Three ceramic heating plates lie end to end in a flat aluminium tube. Something must press that tube against the front wall of its cavity for life, evenly on all three, with 200 N or more.

The cavity is 18.7 wide and 6.4 deep, and the tube is 5.5 thick, so 0.9 is left behind it. Measured upward from the foot of the lowest plate, the plates cover 0 to 72, the tube −9 to 81, and an insulating seal stands out to 84. The cavity is open at both ends and runs from −19.5 to 91.5. The tube must not slide down out of it. Parts move slightly as they heat, and the tube may pass 150 °C. We need 40,000 a year.

Only 0.9 mm of depth is free, which suits a waved strip. It is stamped from hard 301 stainless, 0.3 mm thick and 16 mm wide, with bends of 1.2 mm inner radius, four thicknesses.

The wave has a 24 mm pitch, so one crest stands behind the middle of each plate. It is formed 1.4 mm high, 0.8 over its gap of 0.6. Treated as built-in beams, the three waves give 3 × 192EI/L³ × 0.8 = about 230 N, at a stress near 950 MPa. A wave only 0.9 mm high, 0.3 over the gap, would press with about 85 N, far short of 200.

At the foot, the strip turns up 1.9 mm under the tube's end and carries it. At the top, a tail slopes across the cavity just past the seal and wedges on the front wall. The strip can slide a little as the parts grow, and friction holds the whole core without glue or screws.

The part in CadQuery (millimetres):

```python
"""Pressure spring. A crest presses behind each plate; the toe carries the tube, and the tail wedges across the cavity just over the top seal.

Lies on its back: y runs upward from the foot of the lowest plate, z toward the front wall, from 0.15 behind the cavity's back wall."""

import math

import cadquery as cq

CAVITY_FRONT = 35
CAVITY_BACK = 28.6
PTC_L = 24
PTC_T = 2.1
PTC_COUNT = 3
ELECTRODE_T = 0.3
WRAP_T, WRAP_OUT, SEAL_L = 0.2, 3, 9  # film and seals run WRAP_OUT past the tube's ends
TUBE_WALL = 1.2
LEAF_W, LEAF_T, LEAF_R, LEAF_PRESS, LEAF_TOE, LEAF_TAIL = 16, 0.3, 1.2, 0.15, 1.9, 6
LEAF_SQUEEZE = 0.8  # the free wave is so much higher than its gap, and presses with about 230 N
STACK_L = PTC_COUNT * PTC_L
STACK_T = PTC_T + 2 * ELECTRODE_T
TUBE_T = STACK_T + 2 * (WRAP_T + TUBE_WALL)
LEAF_RISE = CAVITY_FRONT - CAVITY_BACK - TUBE_T - LEAF_T + LEAF_SQUEEZE
LEAF_SEAT, LEAF_END, LEAF_CREST = -SEAL_L - LEAF_T, STACK_L + SEAL_L + WRAP_OUT / 2, CAVITY_FRONT - CAVITY_BACK - LEAF_T / 2 + 2 * LEAF_PRESS + 0.25
LEAF_PATH = [(LEAF_SEAT, LEAF_TOE), (LEAF_SEAT, LEAF_T / 2),
             *[(i * PTC_L / 2, LEAF_T / 2 + i % 2 * LEAF_RISE) for i in range(2 * PTC_COUNT + 1)],
             (LEAF_END, LEAF_T / 2), (LEAF_END + LEAF_TAIL, LEAF_CREST), (LEAF_END + LEAF_TAIL + 2, LEAF_CREST - 1)]
path = LEAF_PATH
radius = LEAF_R
thickness = LEAF_T
width = LEAF_W

middle_radius = radius + thickness / 2


def left(direction):
    return cq.Vector(-direction.y, direction.x)


# up one side of the strip, across its end, and back down the other
profile = cq.Workplane("YZ").moveTo(path[0][0] + thickness / 2, path[0][1])
for run in (path, path[::-1]):
    points = [cq.Vector(*point) for point in run]
    for before, corner, after in zip(points, points[1:], points[2:]):
        u, v = (corner - before).normalized(), (after - corner).normalized()
        turn = math.atan2(u.cross(v).z, u.dot(v))
        setback = middle_radius * math.tan(abs(turn) / 2)
        bulge = math.copysign(middle_radius / math.cos(turn / 2) - middle_radius, turn)
        start = corner - u * setback + left(u) * (thickness / 2)
        mid = corner + (left(u) + left(v)).normalized() * (bulge + thickness / 2)
        end = corner + v * setback + left(v) * (thickness / 2)
        profile = profile.lineTo(start.x, start.y).threePointArc((mid.x, mid.y), (end.x, end.y))
    across = left((points[-1] - points[-2]).normalized()) * (thickness / 2)
    near, far = points[-1] + across, points[-1] - across
    profile = profile.lineTo(near.x, near.y).lineTo(far.x, far.y)

result = profile.close().extrude(width / 2, both=True)
```
